Design the plate that joins a drone's motor to the mount at the end of its arm. Measured from the motor's axis, with x outward, the motor has four M3 threads on a 25 mm circle at 45° to x, and air windows in its base between radii 17.5 and 25.5, centred on x and y. Its lower bearing, 13 mm outside, lies flush with the mounting face and needs a stop; a retaining ring of 9 mm diameter turns just below that face.

The mount has M3 threads at (±26.5, ±18.5) round an opening 30 mm wide that runs from x = −31 to 23. A cable plug 15 mm wide is bonded on top of the plate's outer end, from x = 29. The motor pulls upward with 24 N and twists with up to 0.7 N m. Sixty are needed a year.

Everything here lies in one plane, so the plate is laser cut from 1.9 mm 7075-T6, tumbled and anodised. It is 45 mm wide, which leaves 4 mm from the outer screws' centres to the edge. A tapered tongue runs out to x = 35 to carry the plug.

The centre hole is 11.4 mm. It laps the bearing's outer ring by 0.8 mm all round, which stops it, and still clears the 9 mm retaining ring. Two openings of 10 × 20 mm, centred at x = ±20, line up with two of the motor's windows and let air reach the windings.

The motor pulls the plate up off the mount, so only the four outer screws hold it. Taken as a beam over the 53 mm between them, the plate sees 24 × 53 / 4 = 318 N mm. Beside the centre hole 45 − 11.4 = 33.6 mm of metal is left, a section modulus of 20.2 mm³, so the stress is 16 MPa even without help from the motor's base.

CAD program (CadQuery, mm):

```python
"""Motor plate."""

import cadquery as cq

M3_CLEAR = 3.4
THICK = 1.9
PLATE_SCREWS = (53, 37)
TONGUE = (35, 7)  # end and half width: the motor plate carries the phase plug
MOTOR_PCD = 25
LIP_BORE = 11.4


def both_sides(half):
    """A closed outline from its half above the x axis."""
    return [*[(x, -y) for x, y in half], *half[::-1]]


def rounded_polygon(points, radius):
    return cq.Sketch().polygon([*points, points[0]]).vertices().fillet(radius)


x, y = PLATE_SCREWS[0] / 2 + 4, PLATE_SCREWS[1] / 2 + 4
outline = rounded_polygon(both_sides([(-x, y), (x, y), (x, 13), TONGUE]), 3.5)

# air for the windings
windows = (
    cq.Workplane("XY")
    .pushPoints([(20, 0), (-20, 0)])
    .rect(10, 20)
    .extrude(THICK)
    .edges("|Z")
    .fillet(3)
)

plate = (
    cq.Workplane("XY")
    .placeSketch(outline)
    .extrude(THICK)
    .faces(">Z")
    .workplane(origin=(0, 0, THICK))
    .pushPoints([(0, 0)])
    .hole(LIP_BORE)  # keeps the lower bearing in
    .polarArray(MOTOR_PCD / 2, 45, 360, 4)
    .hole(M3_CLEAR)
    .rarray(*PLATE_SCREWS, 2, 2)
    .hole(M3_CLEAR)
    .cut(windows)
)

result = plate
```
